The lower back of a mobile medical robot's cabinet needs a removable wall that also lets cooling air in and out and holds the mains inlet. The opening is 194 mm wide and 507 mm high; measured from its lower edge on the middle line, two 80 mm fans with holes on a 71.5 mm square sit inside at 202 and 442 mm, the inlet at 82 mm needs a 30 × 52 mm cut-out with M3 screws 21 mm to each side, and the frame has M4 threads 75 mm to each side at 32 and 492 mm. Fingers must not reach the fan blades, the wall must be earthed, and 200 are made a year.

Everything here is a hole in a flat wall, so one laser-cut sheet does nearly all of it. I use 3 mm aluminium, 193 × 506 mm, which leaves 0.5 mm at each edge.

Separate fan guards would be two more parts, so the grille is cut into the door. Nine slots in front of each fan follow its round mouth, from 39 to 74 mm long. They are 4.5 mm high, too narrow for a finger, with 3.5 mm bars between. Together they open about 2,400 mm², some 65 % of the fan's own ring, which costs a little air.

The inlet's M3 screws go into clinched nuts, because a thread in 3 mm aluminium would wear out with repairs. An earth stud is clinched in near the lower edge, with the paint masked round it. The edges and slots are broken on the router before powder coating.

CAD program (FreeCAD, mm):

```python
"""Back door. Carries the fans and the mains inlet.
y is the height above the ground: the opening's lower edge lies at y = 148. The inner face is z = 0."""

import math
import FreeCAD as App
import Part
from FreeCAD import Vector

GAP = 0.5
CLEAR = {3: 3.4, 4: 4.5, 5: 5.5, 6: 6.6, 8: 9}
CLINCH = {3: (4.2, 6.3, 1.5), 4: (5.4, 7.9, 2)}  # self-clinching nut: hole, body, height
STRIP = 97
SHELL = 3
CASTER_H = 125
BASE_T = 20
DECK = CASTER_H + BASE_T
FLOOR = DECK + SHELL
POST_X = 75
DOOR_LUGS = (200, 620)
DOOR_TOP = 655
LUG_PITCH = 20
DOOR_EARTH_AT = (0, 180)
FAN_HOLES = 71.5
FAN_Z = (350, 590)
INLET_Z = 230
INLET = (30, 52, 40)


def corners(w, h, at=(0, 0)):
    return sorted({(at[0] + i * w / 2, at[1] + j * h / 2) for i in (-1, 1) for j in (-1, 1)})


def slot(length, width, y):
    """A slot through the panel, along x and centred on x = 0; length is the overall length."""
    r = width / 2
    x = length / 2 - r
    wire = Part.Wire([
        Part.LineSegment(Vector(-x, y - r, 0), Vector(x, y - r, 0)).toShape(),
        Part.Arc(Vector(x, y - r, 0), Vector(x + r, y, 0), Vector(x, y + r, 0)).toShape(),
        Part.LineSegment(Vector(x, y + r, 0), Vector(-x, y + r, 0)).toShape(),
        Part.Arc(Vector(-x, y + r, 0), Vector(-x - r, y, 0), Vector(-x, y - r, 0)).toShape(),
    ])
    return Part.Face(wire).extrude(Vector(0, 0, SHELL))


def drill(d, depth, places):
    """Holes that go up from the inner face at these places."""
    return [Part.makeCylinder(d / 2, depth, Vector(x, y, 0)) for x, y in places]


INLET_SCREWS = corners(INLET[0] + 12, 0, (0, INLET_Z))
PANEL_W = 2 * (STRIP - GAP)
DOOR_SCREWS = [(x, z) for x in (-POST_X, POST_X) for z in (DOOR_LUGS[0] - LUG_PITCH, DOOR_LUGS[1] + LUG_PITCH)]
FAN_SCREWS = [p for z in FAN_Z for p in corners(FAN_HOLES, FAN_HOLES, (0, z))]

panel = Part.makeBox(PANEL_W, DOOR_TOP - FLOOR - 2 * GAP, SHELL, Vector(-PANEL_W / 2, FLOOR + GAP, 0))

cuts = []
for z in FAN_Z:
    for dz in range(-32, 33, 8):
        cuts.append(slot(round(2 * math.sqrt(38**2 - dz**2)) - 2, 4.5, z + dz))

inlet = Part.makeBox(INLET[0], INLET[1], SHELL, Vector(-INLET[0] / 2, INLET_Z - INLET[1] / 2, 0))
cuts.append(inlet.makeFillet(2, [e for e in inlet.Edges if e.BoundBox.ZLength > SHELL / 2]))

cuts += drill(CLEAR[4], SHELL, DOOR_SCREWS + FAN_SCREWS)
cuts += drill(CLINCH[3][0], SHELL, INLET_SCREWS)
cuts += drill(4, SHELL, [DOOR_EARTH_AT])

result = panel.cut(cuts)
Part.show(result)
```
